- Wheel that takes the motor's pinion in two gear trains of a welding robot's arm.
- The mating pinions have module 0.6 and are 9 mm wide: 31 teeth at 42.6 mm centres, or 28 teeth at 41.7 mm.
- It is pressed onto a hollow steel shaft: a 17.012 mm seat, 7 mm long up to a shoulder, with a 2 × 6 mm key.
- Torque up to 6.1 N·m, reversing, at up to 1,100 rpm in grease.
- The wheel's play reaches the welding wire's tip, so its teeth must run true to the shaft.
- Quantity: 6,000 a year, two for each robot.

111 teeth suit both centre distances, so one wheel serves both trains. It is 67.8 mm across.

The tooth force is only 6.1 / 0.0333 = 183 N. A 7 mm face carries that easily, and it fills the seat while the 9 mm pinion overlaps it. The wheel stays a plain disc without a hub or lightening holes: it turns in one chucking and hardens evenly.

The steel is 16MnCr5, turned, broached for the key, hobbed, then case-hardened. The 17 mm bore is ground 0.012 mm smaller than the seat. That light press centres the wheel, and the key backs it up. The keyway is 1 mm deep and runs right through, because a broach needs an open end.

Hardening distorts fine teeth, so the flanks are ground last, with the wheel already on its shaft. Any error of the press fit then drops out.

CAD program (build123d, mm):

```python
"""First wheel."""

import math
from collections import namedtuple
from build123d import *

FRONT, LEFT, UP = Vector(1, 0, 0), Vector(0, 1, 0), Vector(0, 0, 1)
CUT = Mode.SUBTRACT
Gear = namedtuple("Gear", "module teeth width thinned")  # thinned: its share of the mesh's backlash


def spot(point, out=UP, turn=0):
    """The plane at a point that faces out, turned about the positive axis of that direction."""
    axis = Vector(*(abs(v) for v in out))
    start = LEFT if axis.X else UP if axis.Y else FRONT
    return Plane(Vector(point), start.rotate(Axis((0, 0, 0), axis), turn), out)


def oblong(x0, x1, y0, y1, radius=0):
    return [(x, y, radius) if radius else (x, y) for x, y in ((x0, y0), (x1, y0), (x1, y1), (x0, y1))]


def tip(gear):
    return gear.module * (gear.teeth + 2) / 2


PITCH = {3: 0.5, 4: 0.7, 5: 0.8, 6: 1, 8: 1.25, 10: 1.5, 12: 1.75}
KEY_DEPTH = {2: (1.2, 1), 3: (1.8, 1.4), 5: (3, 2.3)}  # DIN 6885: in the shaft, in the hub
LEAD_IN = 0.5
SET_BACKLASH = 0.01
FIRST_WHEEL = Gear(0.6, 111, 7, SET_BACKLASH / 2)
C = LEAD_IN


def wheel_profile(gear, bore):
    return [(bore, 0, C), (2 * tip(gear), 0), (2 * tip(gear), gear.width), (bore, gear.width, C)]


FIRST_KEY = (17, 2, 6, FIRST_WHEEL.width / 2)
FIRST_WHEEL_BLANK = wheel_profile(FIRST_WHEEL, FIRST_KEY[0])


def outline(corners, on=Plane.XY):
    """A sketch of a polygon; a third number rounds that corner."""
    runs = []
    for before, here, after in zip(corners[-1:] + corners, corners, corners[1:] + corners[:1]):
        corner = Vector(here[:2])
        a, b = ((Vector(p[:2]) - corner).normalized() for p in (before, after))
        half, r = math.radians(a.get_angle(b)) / 2, sum(here[2:])
        runs.append([corner + a * r / math.tan(half), corner + (a + b).normalized() * (r / math.sin(half) - r), corner + b * r / math.tan(half)] if r else [corner])
    with BuildSketch(on) as sketch:
        with BuildLine():
            for here, after in zip(runs, runs[1:] + runs[:1]):
                if len(here) == 3:
                    ThreePointArc(*here)
                Line(here[-1], after[0])
        make_face()
    return sketch.sketch


def prism(corners, on, way, taper=0, mode=Mode.ADD):
    extrude(outline(corners, on), way.length, way.normalized(), taper=taper, mode=mode)


def chamfered(profile):
    """Corners (diameter, height) of a turned profile; a third number chamfers that corner."""
    points = []
    for before, here, after in zip(profile[-1:] + profile, profile, profile[1:] + profile[:1]):
        corner = Vector(here[0] / 2, here[1])
        ends = [corner + (Vector(p[0] / 2, p[1]) - corner).normalized() * here[2] for p in (before, after)] if len(here) > 2 else [corner]
        points += [(2 * p.X, p.Y) for p in ends]
    return points


def revolved(corners, on=Plane.XY, mode=Mode.ADD):
    """Revolves corners (radius, height, rounding) about the plane's normal."""
    revolve(outline(corners, Plane(on.origin, on.x_dir, -on.y_dir)), Axis(on.origin, on.z_dir), mode=mode)


def turned(profile, on=Plane.XY, mode=Mode.ADD):
    revolved([(d / 2, h) for d, h in chamfered(profile)], on, mode)


def tap_drill(d):
    return round(d - PITCH[d] + 0.01, 1)


def drilled(*patterns):
    """Cuts patterns of holes and bores. A blind thread has its tap drill under it."""
    cutters = []
    for kind, points, out, d, depth in patterns:
        section = [(0, 0), (d / 2, 0), (d / 2, -depth), (0, -depth)]
        if kind == "tap":
            r, deep = tap_drill(d) / 2, depth + 2 * PITCH[d]
            section[3:] = [(r, -depth), (r, -deep), (0, -deep - r * math.tan(math.radians(20)))]
        if kind == "bore":
            section[1:2] = [(d / 2 + LEAD_IN, 0), (d / 2, -LEAD_IN)]
        with BuildPart() as hole:
            revolved(section)
        cutters += [spot(p, out, 10) * hole.solid() for p in points]
    add(cutters, mode=CUT)


def toothed(gear, profile):
    """A turned blank round z with involute teeth of 20 degrees, one of them on +x."""
    pitch, over = gear.module * gear.teeth / 2, tip(gear) + 0.1
    base, root = pitch * math.cos(math.radians(20)), pitch - 1.25 * gear.module
    foot, low, high = max(base, root), min(p[1] for p in profile) - 1, max(p[1] for p in profile) + 1

    def roll(r):
        return math.tan(math.acos(base / r)) - math.acos(base / r)

    def flank(r, tooth, hand):
        half = (math.pi / 2 - gear.thinned / gear.module) / gear.teeth + roll(pitch) - roll(max(r, base))
        angle = 2 * math.pi * tooth / gear.teeth + hand * half
        return r * math.cos(angle), r * math.sin(angle), low

    edges = []
    for k in range(gear.teeth):
        for hand in (-1, 1):
            edges.append(Edge.make_spline([Vector(flank(foot + (over - foot) * (n / 5) ** 1.5, k, hand)) for n in range(6)]))
            if foot > root:
                edges.append(Edge.make_line(flank(root, k, hand), flank(foot, k, hand)))
        edges.append(Edge.make_line(flank(over, k, -1), flank(over, k, 1)))
        edges.append(Edge.make_line(flank(root, k, 1), flank(root, k + 1, -1)))
    turned(profile)
    extrude(Face(Wire(edges)), high - low, UP, mode=Mode.INTERSECT)


def keyway(bore, key, low, high):
    prism(oblong(0, bore / 2 + KEY_DEPTH[key][1], -key / 2, key / 2), Plane.XY.offset(low), UP * (high - low), mode=CUT)


gear = FIRST_WHEEL
profile = FIRST_WHEEL_BLANK
key = FIRST_KEY[1]
holes = ()

with BuildPart() as wheel:
    toothed(gear, profile)
    keyway(profile[0][0], key, 0, profile[-1][1])
    for pattern in holes:
        drilled(pattern)

result = wheel.part
```
